- Stiff base of a small upholstered back pad on a work seat.
- Foam is glued to its face; the cloth cover is pulled round and stapled to its back.
- It lies on two 20 mm frame tubes, 90 mm to each side of the middle. Towards one end of the pad the tubes splay outward and leave it.
- Fixing: 4.8 x 32 mm self-tapping screws, straight through the tubes, 70 mm from the pad's centre towards the end where the tubes run parallel.
- A rider leans on the pad with about 300 N.
- Used outdoors; rain can get in behind the cover.
- Yearly need: 160.

Plywood takes glue, staples and wood screws alike, which sheet metal would not. The board measures 210 x 200 mm: wide enough to cover both tubes, with 15 mm beyond each screw.

Thickness follows from the screws. Of their 32 mm, 20 pass through the tube and 12 bite, so 15 mm leaves 3 mm before they could reach the foam. Bending hardly counts: the 80 mm that overhang the splayed tubes carry about 120 N, well under 1 MPa. Two 3.4 mm pilot holes keep the ply from splitting. The corners are rounded to 22 mm, so that the cloth folds round them without sharp creases. A router cuts outline and holes in one setting. Paint slows the damp but cannot keep it out, as staples and screws pierce it; so the plywood must be bonded for outdoor use (EN 314-2, class 3).

The part in CadQuery (millimetres):

```python
"""Back board."""

import cadquery as cq

NECK_X = 90
BACK_Y = -420
BACK_SCREW_Y = -490
BOARD = 15
PILOT = 3.4
BACK_PAD = (210, 200, 40, 22, 16)

width, length, _, corner, _ = BACK_PAD
screw_y = BACK_SCREW_Y - BACK_Y
screws = [(NECK_X, screw_y), (-NECK_X, screw_y)]

board = (
    cq.Workplane("XY")
    .box(width, length, BOARD, centered=(True, True, False))
    .edges("|Z")
    .fillet(corner)
    .faces(">Z")
    .workplane(origin=(0, 0, BOARD))
    .pushPoints(screws)
    .hole(PILOT)
)

result = board
```
